Close the foot of a grapple's hydraulic cylinder and join it to its eye. Heights are from the eye's flat face, which is 76 mm wide.

- The barrel, 150 mm outside and 120 mm bore, starts at 75 mm. It is S355, welded on for good.
- The piston comes down to 83 mm at the open end of its stroke and rests there on a hexagon nose, 75 mm across flats.
- Oil for the piston side enters from the side through a G1/2 hose bolt at height 46 mm. It must still get under the piston when that rests on the base. We don't want a hole in the barrel at this end.

Working pressure is 350 bar, which pushes 396 kN through to the eye; the holding valve opens at 380. Two a machine, so 80 a year.

Oil has to pass through this piece, so it is solid: S355 turned from a sawn blank, which welds well to barrel and eye.

Toward the eye it narrows to a 70 mm face, which fits the 76 mm flat and can be friction-welded over its whole area. At 396 kN that face carries 396,000 / 3,848 = 103 MPa. A cone then widens it to the barrel's 150 mm.

At the other end a spigot of 119.8 mm reaches 8 mm into the bore. It centres the barrel and backs the weld, whose groove is turned 13 mm deep into the edge.

The G1/2 port sits on a milled flat at 46 mm. From it a 12 mm hole runs inward to meet an 11 mm way, drilled down from the spigot's face at 44 mm radius. The hexagon's corners reach only 43 mm, so the way stays mostly open when the piston rests on the base. About 10 mm of steel remains between the way and the spigot's outside.

CAD program (CadQuery, mm):

```python
"""Barrel base."""

from math import radians, tan
import cadquery as cq

RUN = 0.1  # gap on each side between the spigot and the barrel's bore
EDGE = 1  # lead-in chamfer
DRILL_POINT = 118
PORT = 20.96
PORT_PITCH = 1.814
PORT_DRILL = 19.15
PORT_DEPTH = 17
BORE = 120
BARREL_D = 150
ROD_D = 70
BASE_NECK, BASE_CONE, BASE_L, BASE_SPIGOT = 14, 27, 75, 8
SEAM_DEPTH, SEAM_HALF = 13, 8  # groove for the barrel's weld, which is made right through onto the spigot
BASE_PORT_Z = 46
BASE_WAY_R = 44
PORT_BOSS_D, PORT_BOSS_L, PORT_SEAT, PORT_HOLE = 36, 20, 72.5, 12
BRANCH_WAY = 11


def drilled(plane, d, depth):
    """A blind hole from the plane, against its normal, with the drill's point."""
    point = d / 2 / tan(radians(DRILL_POINT / 2))
    hole = (
        cq.Workplane("XZ")
        .polyline([(0, 0), (d / 2, 0), (d / 2, -depth), (0, -depth - point)])
        .close()
        .revolve(360, (0, 0, 0), (0, 1, 0))
    )
    return cq.Workplane(obj=hole.val().moved(plane.location))


def section(points):
    """Half the section of a round piece, from its (diameter, z) corners."""
    return cq.Workplane("XZ").polyline([(d / 2, z) for d, z in points]).close()


def base_profile():
    plug = BORE - 2 * RUN
    return [(ROD_D, 0), (ROD_D, BASE_NECK), (BARREL_D, BASE_CONE), (BARREL_D, BASE_L - SEAM_HALF), (BARREL_D - 2 * SEAM_DEPTH, BASE_L),
            (plug, BASE_L), (plug, BASE_L + BASE_SPIGOT - EDGE), (plug - 2 * EDGE, BASE_L + BASE_SPIGOT)]


BASE_PORT = cq.Plane(origin=(PORT_SEAT, 0, BASE_PORT_Z), xDir=(0, 0, 1), normal=(1, 0, 0))
BASE_WAY = cq.Plane(origin=(BASE_WAY_R, 0, BASE_L + BASE_SPIGOT), xDir=(1, 0, 0), normal=(0, 0, 1))

base = section([(0, 0), *base_profile(), (0, BASE_L + BASE_SPIGOT)]).revolve(360, (0, 0, 0), (0, 1, 0))

# the port's seat, its thread, the core hole three pitches deeper, and the way in
base = (
    base.cut(cq.Workplane(BASE_PORT).circle(PORT_BOSS_D / 2 - 1).extrude(PORT_BOSS_L))
    .cut(cq.Workplane(BASE_PORT).circle(PORT / 2).extrude(-PORT_DEPTH))
    .cut(drilled(BASE_PORT, PORT_DRILL, PORT_DEPTH + 3 * PORT_PITCH))
    .cut(drilled(BASE_PORT, PORT_HOLE, PORT_SEAT - BASE_WAY_R + PORT_HOLE / 2))
)

# the way from the spigot's end down to the port
base = base.cut(drilled(BASE_WAY, BRANCH_WAY, BASE_L + BASE_SPIGOT - BASE_PORT_Z))

result = base
```
